- Purpose: guide and lock the sliding bar that sets thigh length on an exoskeleton's left leg.
- Datum: hip axis in the thigh plate's inner face; x back, y up, z outboard. The guide sits on the face z = 0, against the plate's M4 screws at x = ±29, y = -80, -140, -190, -220, -234 and -274 (any of these).
- Bar: 48 × 15 mm, z = -16 to -1. It runs on an acetal liner, 2 mm thick and 46 wide, that is let into the plate and stands out to z = -1. Its upper end travels from y = -79 to -199.
- Both bar edges have 5 mm index holes every 10 mm at z = -7.5; in mid travel one lies at y = -249. Settings every 5 mm are wanted. The lock is an M8 × 1 screw from the front with a point for these holes.
- Two cuff bars, 13 wide and 10 thick, leave backward along the plate at y = -160 and -220, and must be clamped.
- Screwdriver access, 6 mm, to x = ±30.5, y = -264.
- Load: 85 N m in the walking plane.
- Room: y = -58 to -310. The plate is 90 mm wide here and ends in a half round of 45 mm radius about y = -253.
- Yearly need: 100.

The bar must slide by hand yet pass on 85 N m when least engaged. The guide runs down to y = -282, so the bar is held over 83 mm at full length and the couple is about 1.0 kN. It is milled from 7075 plate and should be hard anodised, since the bar rubs in it.

The channel is 48.2 mm wide and 16.3 mm deep under a 4.7 mm roof. Its blind end at y = -79 stops the bar at the shortest setting. Below y = -232 the roof opens, but a lip of 3 mm on each side still holds the bar.

The flanks slope 30 degrees from a 76 mm base, which leaves metal for ten M4 threads beside the channel and little at the wearer's side.

Two M8 × 1 threads, 15 mm apart, open on a flat at x = -31. With holes every 10 mm, changing threads gives the 5 mm steps. The cuff slots are 9.97 mm deep, 0.03 less than the bars, so the guide's screws clamp them.

The model, in OpenSCAD:

```openscad
// Left thigh guide.

$fn = 96;
eps = 0.01;

LEFT = 1;
THIGH = 430;
LENGTH_TRAVEL = 60;  // each way
LENGTH_STEP = 5;
SLIDE_PLAY = 0.2;
STOCK_PLAY = 0.3;  // where the thickness of unmachined sheet counts
SEATED_NIP = 0.03;  // where a clamping piece is drawn home on its own seat too
LEAD_IN = 0.5;
PITCH = 0.7;  // M4
TAP_DRILL = 3.3;
DRILL_POINT = 140;
CUTTER_R = 4.5;  // corners of deep milled pockets
HEAD_R = 55;
LINK_HALF = 45;
LINK_END = -253;
COVER_SCREWS = [for (s = [-1, 1]) [s * 30.5, -264]];
GUIDE_HALF = 38.5;
GUIDE_H = 21;
GUIDE_FLANK = 30;
GUIDE_TOP = -60;
GUIDE_MOUTH = -232;
GUIDE_END = -282;
MOUTH_BEVEL = 2;
GUIDE_LIP = 3;  // the horns reach so far over the slider, which stays held over 83 at its longest
GUIDE_SCREW_X = 29;
GUIDE_ROWS = [-80, -140, -190, -274];
GUIDE_FRONT_ROW = -220;
GUIDE_REAR_ROW = -234;
DRIVER_WAY = 6.5;  // to the lower cover screws
SLIDER_HALF = 24;
SLIDER_L = 291;
SLIDER_IN = -16;
LOCK_Y = -249;
LOCK_Z = -7.5;
LOCK_FLAT = 31;
LOCK_NOTCH = [-258, -225];
LOCK_ROWS = [LOCK_Y, LOCK_Y + 3 * LENGTH_STEP];  // the second thread takes the screw at every other step
LOCK_D = 8;
TANG_T = 10;
TANG_ROWS = [-160, -220];
TANG_W = 13;

side = LEFT;

GUIDE_CREST = GUIDE_HALF - GUIDE_H * tan(GUIDE_FLANK);
TANG_SEAT = TANG_T - SEATED_NIP;
guide_screws = concat(
    [for (y = GUIDE_ROWS, s = [-1, 1]) [s * GUIDE_SCREW_X, y]],
    [[-side * GUIDE_SCREW_X, GUIDE_FRONT_ROW], [side * GUIDE_SCREW_X, GUIDE_REAR_ROW]]
);
way = SLIDER_HALF + SLIDE_PLAY / 2;

module panel(x0, x1, y0, y1, radius = 0) {
    corners = [[x0, y0], [x1, y0], [x1, y1], [x0, y1]];
    if (radius > 0)
        offset(r = radius) offset(delta = -radius) polygon(corners);
    else
        polygon(corners);
}

// Extrudes a sketch between two heights.
module pad(z0, z1) {
    translate([0, 0, z0]) linear_extrude(z1 - z0) children();
}

module blind_tap(m, depth) {
    bottom = depth + 2 * PITCH;
    point_length = TAP_DRILL / 2 / tan(DRILL_POINT / 2);
    rotate_extrude()
        polygon([
            [0, eps], [m / 2, eps], [m / 2, -depth], [TAP_DRILL / 2, -depth],
            [TAP_DRILL / 2, -bottom], [0, -bottom - point_length]
        ]);
}

module link_outline(less = 0) {
    hull()
        for (y = [0, LINK_END])
            translate([0, y]) circle(LINK_HALF - less, $fn = 360);
}

// The mouth between two heights, wider by more0 at the lower and more1 at the upper.
module guide_mouth(z0, z1, more0 = 0, more1 = 0) {
    x = SLIDER_HALF - GUIDE_LIP - CUTTER_R;
    hull()
        for (sx = [-1, 1], y = [GUIDE_END - 10 + CUTTER_R, GUIDE_MOUTH - CUTTER_R])
            translate([sx * x, y, z0])
                cylinder(r1 = CUTTER_R + more0, r2 = CUTTER_R + more1, h = z1 - z0);
}

module blank() {
    land = 0.5;  // a land at the foot of each slope
    foot = land / tan(GUIDE_FLANK);
    intersection() {
        translate([0, GUIDE_TOP - 1, 0])
            rotate([90, 0, 0])
                linear_extrude(GUIDE_TOP - 1 - GUIDE_END)
                    polygon([
                        [-GUIDE_CREST, -GUIDE_H], [GUIDE_CREST, -GUIDE_H],
                        [GUIDE_HALF - land, -foot], [GUIDE_HALF - land, 0],
                        [land - GUIDE_HALF, 0], [land - GUIDE_HALF, -foot]
                    ]);
        pad(-GUIDE_H - 1, 1) link_outline(0.5);
    }
}

difference() {
    blank();

    // sloped upper end
    rotate([90, 0, 90])
        pad(-LINK_HALF, LINK_HALF)
            polygon([
                [GUIDE_TOP, 0], [GUIDE_TOP - GUIDE_H - 1, -GUIDE_H - 1], [GUIDE_TOP, -GUIDE_H - 1]
            ]);

    // slider way and its mouth
    pad(SLIDER_IN - STOCK_PLAY, eps)
        panel(-way, way, GUIDE_END - 10, SLIDER_L - THIGH + LENGTH_TRAVEL, CUTTER_R);
    guide_mouth(-GUIDE_H - eps, eps);
    guide_mouth(-GUIDE_H - eps, -GUIDE_H + MOUTH_BEVEL + LEAD_IN, MOUTH_BEVEL + eps, -LEAD_IN);

    // lock notch and screws
    pad(-GUIDE_H - eps, eps)
        panel(-side * LOCK_FLAT, -side * HEAD_R, LOCK_NOTCH[0], LOCK_NOTCH[1], CUTTER_R);
    for (y = LOCK_ROWS)
        translate([-side * (LOCK_FLAT + eps), y, LOCK_Z])
            rotate([0, side * 90, 0])
                cylinder(d = LOCK_D, h = LOCK_FLAT - SLIDER_HALF + eps);

    // tang seats; the thigh is held from behind
    half = (TANG_W + SLIDE_PLAY) / 2;
    for (row = TANG_ROWS)
        pad(-TANG_SEAT, eps)
            panel(0, side * LINK_HALF, row - half, row + half);

    for (p = guide_screws)
        translate([p[0], p[1], 0]) blind_tap(4, 8.2);
    for (p = COVER_SCREWS)
        translate([p[0], p[1], -GUIDE_H - eps])
            cylinder(d = DRIVER_WAY, h = GUIDE_H + 2 * eps);
}
```
